- The part closes the outer side of a field robot's battery box, low between the wheels.
- Datum: the middle of the box's lower edge.
- Two upright posts of slotted profile, 30 mm wide, stand 295 mm to each side of the middle. M5 nuts can sit anywhere in their grooves, except within 16 mm of the sunk screw heads 28 and 218 mm up.
- The battery drawer's front flange lies in the same plane as the posts' faces, with M4 nuts 150 mm to each side, 30 mm up.
- End panels, 2 mm thick, lie against the posts' outer sides.
- Another panel begins 268 mm up.
- Behind: the battery's handles come within 3.5 mm of the posts' plane.
- Loads: a boot or a clod of earth, splashes.
- It comes off whenever a battery is changed.
- Yearly need: 10.

With only 3.5 mm in front of the battery's handles, the cover can't have inward flanges or ribs. It is therefore a flat sheet, laser cut from 2 mm 5052-H32 and left bare; scratches from stones then don't matter.

It is 624 mm long, so it reaches over the edges of both end panels and ends flush with them. At 266 mm high it leaves a 2 mm gap below the next panel, enough to lift it out without scraping. The corners are rounded to 2 mm for the hands that carry it.

Four screws hold it. Two M5, 243 mm up, go to the posts, and two M4, 30 mm up, to the drawer's flange. The lower pair supports the long bottom edge, where boots and clods hit. It is only a slack second hold for the drawer: the upper screws sit 213 mm higher, and if the drawer pushes outward, the sheet bends first. Only about 40 mm of its width works at each of the four screws, so it yields at 4 x 27 mm³ x 193 MPa / 213 mm = 98 N, half the 20 kg battery's weight. It pulls taut when the screws' play in their holes, up to 1 mm in all, is used up. Upper and lower screws are 258 mm apart along the sheet, so the drawer is then √(2 x 258 mm x 1 mm) = 23 mm out, or further if the M5 nuts slip down their grooves. There the battery's whole weight would pull each side with 98 N x 258 / 23 = 1100 N, which is 1100 N / (4 mm x 2 mm) = 137 MPa on the edge of an M4 screw's hole, and the sheet bears that. The slides' own locks must keep the drawer in. The holes are 5.5 and 4.5 mm, which allows for the drawer's play.

CAD program (build123d, mm):

```python
"""Battery cover. Drawn lying flat from the middle of its lower edge: x runs along the box, y is up, z points outward. Sizes named _Z are heights above the ground; the lower edge is at BOX_Z."""

from build123d import *

CROSS_Y = 295
SKIN = 2
SKIRT_Z = 630
BOX_Z = 362
SEAM = 1
BOX_Y = 312
BOX_SCREW_Y = 150
BOX_SCREW_Z = 605
TRAY_SCREW_Z = 392
CLEAR = {3: 3.4, 4: 4.5, 5: 5.5, 6: 6.6, 8: 9}
SIDES = (1, -1)


def outline(*corners):
    """A polygon of (u, v) or (u, v, radius) corners."""
    with BuildSketch() as sketch:
        Polygon(*[c[:2] for c in corners], align=None)
        for u, v, radius in (c for c in corners if len(c) == 3):
            fillet(sketch.vertices().sort_by_distance((u, v, 0))[0], radius)
    face = sketch.face()
    return face if face.normal_at().Z > 0 else -face


def flat(face, thickness, holes=()):
    """A flat piece on z = 0; holes are (u, v, d)."""
    with BuildPart() as plate:
        with BuildSketch():
            add(face)
            for u, v, d in holes:
                with Locations((u, v)):
                    Circle(d / 2, mode=Mode.SUBTRACT)
        extrude(amount=thickness)
    return plate.part


high = SKIRT_Z - 2 * SEAM - BOX_Z
holes = [(s * y, z - BOX_Z, d) for s in SIDES for y, z, d in ((BOX_SCREW_Y, TRAY_SCREW_Z, CLEAR[4]), (CROSS_Y, BOX_SCREW_Z, CLEAR[5]))]

result = flat(outline((-BOX_Y, 0, 2), (BOX_Y, 0, 2), (BOX_Y, high, 2), (-BOX_Y, high, 2)), SKIN, holes)
```
